A 20 kg robotic mower rolls on two swivelling front wheels, and this is the tyre of one of them.

Measured from the wheel's centre:
- It is glued on a rigid rim, 37 mm in radius at the middle and 36.7 at the edges, 49 mm wide.
- The rolling radius is 50 mm; the mower's nose height depends on it.
- The wheel's arm passes 36 mm to one side of the middle plane.
- It carries up to 98 N, with knocks of 490 N from stones and kerbs.
- It swivels on the spot on turf and on paving, and should neither tear grass nor scrub.
- Wet grass, soil and sun, through several seasons.

Yearly number: 120,000.

Swivelling on the spot asks for a rounded tyre. The section falls from 50 mm radius at the crown to 48 at 13 mm aside and 38 at the edges. On paving only the narrow crown touches, so it turns easily; on soft turf the sides come down too and spread the load: sunk 2 mm, the tyre bears on a width of 26 mm, and sunk 6 mm, on 42 mm.

The rubber is about 13 mm thick at the crown, which cushions stones before they reach rim and bearings. Natural rubber suits that, being springy and tough against cuts. Sun and ozone crack it if it is left plain, so the compound must hold carbon black, antiozonant and wax to last several seasons.

It is pressed from a slug in a mould that parts on the crown, so both halves draw. Only the outer ends of the grooves catch, with steps of about 0.4 mm, and the rubber springs over those. Thirty-six shallow grooves cross the tread, about 1 mm deep. They get shallower toward the sides and hold little soil. The bore is plain, for the glue.

The part in CadQuery (millimetres):

```python
"""Caster tyre."""

import cadquery as cq

SIDES = (1, -1)
CASTER_R, CASTER_W, CASTER_BORE, CASTER_GROOVES = 50, 49, 37, 36


def ruled(wires):
    return cq.Solid.makeLoft(wires, True)


half = CASTER_W / 2
profile = cq.Workplane("XZ")
for s in SIDES:
    profile = profile.spline(
        [(CASTER_R, 0), (CASTER_R - 2, s * 13), (CASTER_R - 6, s * 21), (CASTER_BORE + 1, s * half)],
        tangents=[(-0.02, s), (-1, s * 0.25)],
    )
tyre = (
    profile.moveTo(CASTER_BORE + 1, half)
    .lineTo(CASTER_BORE - 0.3, half)
    .lineTo(CASTER_BORE - 0.3, -half)
    .lineTo(CASTER_BORE + 1, -half)
    .wire()
    .revolve(360, (0, 0, 0), (0, 1, 0))
)

groove = ruled([
    cq.Wire.makePolygon([cq.Vector(r, 0.6, z), cq.Vector(r, -0.6, z), cq.Vector(r + 3, -1, z), cq.Vector(r + 3, 1, z)], close=True)
    for r, z in ((CASTER_R - 2.7, -14), (CASTER_R - 1, -6), (CASTER_R - 1, 6), (CASTER_R - 2.7, 14))
])
grooves = cq.Compound.makeCompound([
    groove.rotate(cq.Vector(0, 0, 0), cq.Vector(0, 0, 1), (k + 0.5) * 360 / CASTER_GROOVES)
    for k in range(CASTER_GROOVES)
])

result = tyre.cut(cq.Workplane(obj=grooves))
```
